- A drone's arms carry numbers that must be read from above. This piece gives the round arm a flat field for one, at least 70 × 35 mm.
- It sits on top of a level metal sleeve of 82 mm diameter.
- Datum: the rotor axis, measured back along the arm. The pod's cover ends at 95 mm, and the sleeve's taper begins at 184 mm. A groove 0.8 mm deep runs round the sleeve from 155 to 158 mm.
- The pod's cover is a closed ring round the sleeve, and is slid on from behind.
- Rivet heads stand out of the sleeve's two sides, level with its axis. Keep clear of them.
- Load: only wind from the rotors, up to 35 m/s, about 3 N.
- The sleeve must not be drilled here. Sun, rain, -20 to 50 °C.
- 160 a year.

With 3 N of wind and no holes allowed in the sleeve, the piece can be light and glued on. PA12 printed from powder needs no tool at 160 a year, and its rough surface gives epoxy a hold.

It is a block 86 mm long and 44 mm wide with a round hollow underneath. The length fills the room from 98 to 184 mm and leaves 3 mm to the pod's cover. The block is glued on after the cover, which can't be drawn back from then on. The hollow has a radius of 41.15 mm, so the adhesive has 0.15 mm, and 0.95 mm in the sleeve's groove. The groove is filled with epoxy under the block, so that no rain runs through.

The flat top lies 45 mm above the arm's axis. That leaves 3.85 mm of nylon over the crown of the sleeve, and more toward the edges. A 1.5 mm bevel runs round the top, and the flat field inside it is 83 × 41 mm. At 44 mm of width the sides end about 35 mm above the axis, far from the rivets.

The part in CadQuery (millimetres):

```python
"""Sleeve saddle. x runs along the arm toward the rotor, from 184 mm behind the rotor axis; z runs up from the sleeve's axis. It is bonded on the sleeve."""

import cadquery as cq

GLUE_GAP = 0.15
TIP_D = 82
SADDLE_W, SADDLE_L, SADDLE_TOP, SADDLE_BEVEL = 44, 86, 45, 1.5  # the flat back over the sleeve, behind the tail cover

saddle = (
    cq.Workplane("XY")
    .box(SADDLE_L, SADDLE_W, SADDLE_TOP, centered=(False, True, False))
    .faces(">Z")
    .edges()
    .chamfer(SADDLE_BEVEL)
    .cut(cq.Workplane("YZ").circle(TIP_D / 2 + GLUE_GAP).extrude(SADDLE_L))
)

result = saddle
```
